Each of a laser engraver's three mirrors, 20 mm across and 3 mm thick, is pressed from behind against a lip in its plate, and must come out for cleaning without disturbing the plate's setting. Behind the mirror's back the plate has an M22 x 1 female thread that is full only from 2 to 6 mm, where the plate ends; on two of the mounts a post begins at 9 mm, and the only way out is a 23 mm hole through it. The piece that does the pressing is needed 4,500 times a year.

A threaded plug presses evenly and leaves straight through the post, so the plate's adjusting screws stay untouched. It is turned from 6061-T6 bar with its thread.

The thread near the mirror is not full, so the plug starts with a plain nose, 19 mm across and 1.8 mm long, and its own thread begins at 2.3 mm, beyond the unfinished 2 mm. The nose bears on nearly the whole back of the mirror. A 0.5 mm chamfer leads into the M22 x 1 thread.

The plug is 7 mm long. It engages 6 - 2.3 = 3.7 mm of thread and ends 1 mm behind the plate, 2 mm short of the post.

The 23 mm hole leaves only 0.5 mm round the plug, so nothing can grip its rim. Two blind holes in its back, 2.5 mm across and 12 mm apart, take a pin spanner instead.

CAD program (build123d, mm):

```python
"""Mirror plug. Presses on the mirror's back; turned by a pin spanner."""

from math import radians, tan
from build123d import *

X, Y, Z = Vector(1, 0, 0), Vector(0, 1, 0), Vector(0, 0, 1)
HIGH = (Align.CENTER, Align.CENTER, Align.MAX)
PLUG_D = 22


def at(point, z=Z, x=None):
    """The place at a point, with its z axis (and its x axis) as given."""
    z = Vector(z).normalized()
    return Location(Plane(origin=point, z_dir=z, x_dir=x if x is not None else Y if abs(z.X) > 0.9 else X - z * z.X))


def blind(places, d, depth):
    """Blind holes down the z axes of places, with the drill's point."""
    with Locations(*places):
        Cylinder(d / 2, depth, align=HIGH, mode=Mode.SUBTRACT)
        with Locations((0, 0, -depth)):
            Cone(0, d / 2, d / 2 * tan(radians(31)), align=HIGH, mode=Mode.SUBTRACT)


def turned(profile):
    """A body of revolution about z, from a list of (radius, z)."""
    with BuildSketch(Plane.XZ) as section:
        Polygon(*profile, align=None)
    revolve(section.sketch, Axis.Z)


PLUG_L, PLUG_NOSE, PLUG_PINS, PIN_HOLE = 7, (19, 2.3), (-6, 6), (2.5, 2.5)

r, (nose, nose_l) = PLUG_D / 2, PLUG_NOSE
with BuildPart() as plug:
    turned([(0, 0), (nose / 2, 0), (nose / 2, -nose_l + 0.5), (r - 0.5, -nose_l + 0.5), (r, -nose_l), (r, -PLUG_L), (0, -PLUG_L)])
    blind([at((x, 0, -PLUG_L), -Z) for x in PLUG_PINS], *PIN_HOLE)

result = plug.part
```
